A robot's hollow inner arm has two round openings through which fitters reach the reducer bolts, one facing up and one facing down. Each needs a cover that keeps dust out and comes off with a hex key. The opening is 116 mm across in a 13 mm deck, on a flat that is about 144 mm wide across the arm. From its centre, M4 threads 7 mm deep lie 71 mm along the arm and 65 mm across. The arm swings at up to 360°/s indoors, and the cover carries nothing but itself. At two per robot we need 4,000 a year.

One moulding serves both openings, since their screw patterns match. ABS with a 2.5 mm wall is enough for a part that only keeps dust out.

The outline is 156 x 144 mm, which covers the screws and fills the flat across the arm. The top is a shallow dome, 9 mm high in the middle and 3 mm lower toward the corners; it stiffens the thin skin. The outer sides have 3° of draft.

A round lip, 1.2 mm thick, reaches 3 mm into the opening with about 0.6 mm of play. It centres the cover while the fitter starts the screws, which helps most on the one fitted from below. Each screw bears on a 3 mm ledge in a corner notch, so an M4x8 has 5 mm in the thread.

The part in CadQuery (millimetres):

```python
"""Access cover."""

import math
import cadquery as cq

CLEAR = {3: 3.4, 4: 4.5, 5: 5.5, 6: 6.6, 8: 9, 10: 11}
TRAY_WALL = 2.5
TRAY_DRAFT = 3
TRAY_EDGE = 1.5
TRAY_LEDGE = 3
TRAY_INSIDE = 0.8
TRAY_LIP = 3
LIP_T = 1.2
LIP_PLAY = 0.6
BEAM_CORNER = 7
ACCESS, ACCESS_H, ACCESS_CROWN, ACCESS_SCREWS, ACCESS_D = (156, 144), 9, 3, (142, 130), 116


def corners_of(length, width):
    return [(x * length / 2, y * width / 2) for x, y in ((1, 1), (-1, 1), (-1, -1), (1, -1))]


def rounded_rectangle(length, width, radius):
    return cq.Sketch().rect(length, width).vertices().fillet(radius)


def crown_of(height, rise, half):
    """A dome that falls by rise at half from the middle."""
    radius = (half ** 2 + rise ** 2) / (2 * rise)
    return (
        cq.Workplane("XY")
        .sphere(radius)
        .rotate((0, 0, 0), (0, 1, 0), 90)
        .translate((0, 0, height - radius))
    )


def crowned_block(inset, edge):
    """Drafted block under the dome, with its top edge rounded."""
    length, width = ACCESS
    outline = rounded_rectangle(length - 2 * inset, width - 2 * inset, BEAM_CORNER - inset)
    return (
        cq.Workplane("XY")
        .placeSketch(outline)
        .extrude(ACCESS_H + 1, taper=TRAY_DRAFT)
        .intersect(crown_of(ACCESS_H - inset, ACCESS_CROWN, math.hypot(*ACCESS) / 2))
        .faces("%SPHERE")
        .edges()
        .fillet(edge)
    )


def notched(body, screws, reach, z):
    """Cut the screw notches, which have the given reach at height z and widen upwards."""
    for x, y in screws:
        centre = (x + math.copysign(20 - reach, x), y + math.copysign(20 - reach, y), z)
        notch = (
            cq.Workplane("XY", origin=centre)
            .placeSketch(rounded_rectangle(40, 40, reach))
            .extrude(ACCESS_H + 2, taper=-TRAY_DRAFT)
        )
        body = body.cut(notch)
    return body


size = 4
screws = corners_of(*ACCESS_SCREWS)
reach = size + 0.4

# skin, with its screws in notches at the corners
skin = notched(crowned_block(0, TRAY_EDGE), screws, reach, TRAY_LEDGE)
skin = skin.cut(cq.Workplane("XY").pushPoints(screws).circle(CLEAR[size] / 2).extrude(ACCESS_H))

# room inside, whose notches have their full reach at ACCESS_H + 1
room_reach = reach + TRAY_WALL - (ACCESS_H + 2) * math.tan(math.radians(TRAY_DRAFT))
room = notched(crowned_block(TRAY_WALL, TRAY_INSIDE), screws, room_reach, -1)

# reaches into the opening and centres the cover
r, top = ACCESS_D / 2 - LIP_PLAY, ACCESS_H - TRAY_WALL
lip = (
    cq.Workplane("XZ")
    .polyline([(r - LIP_T, -TRAY_LIP), (r, -TRAY_LIP), (r + 0.2, top), (r - LIP_T - 0.2, top)])
    .close()
    .revolve(360, (0, 0, 0), (0, 1, 0))
)

result = skin.cut(room).union(lip)
```
